A 32 A socket on an outdoor power board needs a hinged cover that keeps water out to 1 m depth, which presses on it with about 54 N; the yearly need is 12,000. From the mouth of the socket's 83 mm barrel, on its axis, the 3 mm hinge pin lies 50 mm above the axis and 22 mm behind the mouth, between ears 31 mm apart, of which about 7 mm on the right is taken by a return spring that bears on the cover. The back of a flat sponge ring, 69 to 83 mm in diameter, must be held 1.7 mm above the mouth; a separate locking ring with a 2.5 mm web and an eye of 60.2 mm turns on the cover, and its skirt of 45.7 mm inner radius surrounds the barrel, while the cover must open 100° and then rest against a rib that ends 49 mm above the axis, about 6 mm behind the pin.

The cover joins a sealing face, a bearing for the ring and a hinge, which injection moulding in PA6 V0 gives in one piece.

A flat plate, 2.5 mm thick and 83.6 mm across, backs the whole sponge. Inside it rises a hollow domed boss, about 2 to 2.5 mm thick, which stiffens the cover against water pressure without a thick section. The boss is the ring's bearing: a neck of 59.8 mm, 2.7 mm high, under a bead of 61 mm that the ring's eye snaps over.

The hinge lies outside the ring, so a 17 mm wide arm runs down between barrel and skirt. It is 2.3 mm thick and starts 0.8 mm off the barrel, which leaves about 1 mm to the skirt. Below the skirt it turns outward to the knuckle.

The knuckle has a 3.2 mm bore for the pin. A sleeve fills the space on its left, and the right stays free for the spring. A heel reaching 6.5 mm from the pin stops the cover at 100°.

The model, in CadQuery:

```python
"""Lid 32A 5P, shut: z runs out along the barrel's axis, with the barrel's mouth at z = 55, and y runs up toward the hinge."""

from math import atan2, cos, radians, sin, tan
import cadquery as cq

SEAL_SEAT = 1.7
DRAFT = 0.5
SLOPE = tan(radians(DRAFT))
PLAY = 0.2  # a side, between mouldings
RING_WALL = 2.5
LID_T = 2.5
LID_OVER = 0.3
LID_CROWN = 10
BEAD = 0.6
BEAD_H = 1.2
ARM_GAP = 0.8
ARM_T = 2.3
ARM_WEB = 3
HINGE_OUT = 8.5
HINGE_BACK = 22
HINGE_W = 37
HINGE_EAR = 3
KNUCKLE_W = 17
KNUCKLE_R = 3.5
HEEL = 6.5
PIN_D = 3
PIN_PLAY = 0.2

barrel, mouth, boss = 41.5, 55, 61 / 2
hy, hz = barrel + HINGE_OUT, mouth - HINGE_BACK
under, top = mouth + SEAL_SEAT, mouth + SEAL_SEAT + LID_T  # underside and top of the shut lid's plate
edge = barrel + LID_OVER
bead, crown, hollow = top + RING_WALL + PLAY, mouth + LID_CROWN, boss - LID_T


def peg(d, tip, root):
    """A round boss or cored hole along the hinge: d across at tip, and wider by the draft toward root."""
    return (
        cq.Workplane("XY", origin=(0, hy, hz))
        .polyline([(root, 0), (root, d / 2 + abs(tip - root) * SLOPE), (tip, d / 2), (tip, 0)])
        .close()
        .revolve(360, (0, 0, 0), (1, 0, 0))
    )


def lid_arm():
    """The arm that runs from the lid's plate, down inside the ring, and out to the knuckle."""
    inner = barrel + ARM_GAP
    lean, low = (top - hz) * SLOPE, hz - ARM_WEB
    return (
        cq.Workplane("XZ")
        .polyline([(barrel, under), (inner, under), (inner + lean, low + 1.5), (inner + lean + 1.5, low), (hy + 1, low), (hy + 1, hz),
                   (inner + ARM_T + lean, hz), (inner + ARM_T, top), (barrel, top)])
        .close()
        .revolve(360, (0, 0, 0), (0, 1, 0))
        .intersect(cq.Workplane("XY").box(KNUCKLE_W, 2 * hy, top, centered=(True, False, False)))
    )


def dome_mid(r, z, apex):
    """Midpoint of the arc that leaves the axis level at the height apex and ends at (r, z)."""
    half = atan2(apex - z, r)
    radius = r / sin(2 * half)
    return radius * sin(half), apex - radius * (1 - cos(half))


# Plate and crowned boss, with a bead that the ring snaps over
inside = (hollow - PLAY, bead + BEAD_H - LID_T)
outside = (boss - 1, bead + BEAD_H)
lid = (
    cq.Workplane("XZ")
    .moveTo(0, crown - LID_T)
    .threePointArc(dome_mid(*inside, crown - LID_T), inside)
    .lineTo(hollow, under)
    .lineTo(edge, under)
    .lineTo(edge, top)
    .lineTo(boss - BEAD, top)
    .lineTo(boss - BEAD, bead)
    .lineTo(boss, bead)
    .lineTo(boss, bead + BEAD_H / 2)
    .lineTo(*outside)
    .threePointArc(dome_mid(*outside, crown), (0, crown))
    .close()
    .revolve(360, (0, 0, 0), (0, 1, 0))
    .union(lid_arm())
)

# Knuckle and heel; the spring lies to the right of them, a sleeve fills the room to the left
hinge = cq.Workplane("YZ", origin=(0, hy, hz))
knuckle = hinge.circle(KNUCKLE_R).extrude(KNUCKLE_W / 2, both=True)
heel = (
    cq.Workplane("YZ", origin=(0, hy, hz))
    .polyline([(0, 0), (HEEL, 0), (HEEL - 0.5, 2), (0, 3)])
    .close()
    .extrude(KNUCKLE_W / 2, both=True)
)
sleeve = peg(2 * KNUCKLE_R - 0.5, -(HINGE_W / 2 - HINGE_EAR - PLAY / 2), -KNUCKLE_W / 2)
lid = lid.union(knuckle).union(heel).union(sleeve)
for end in (-HINGE_W / 2, HINGE_W / 2):
    lid = lid.cut(peg(PIN_D + PIN_PLAY, 0, end))

result = lid
```
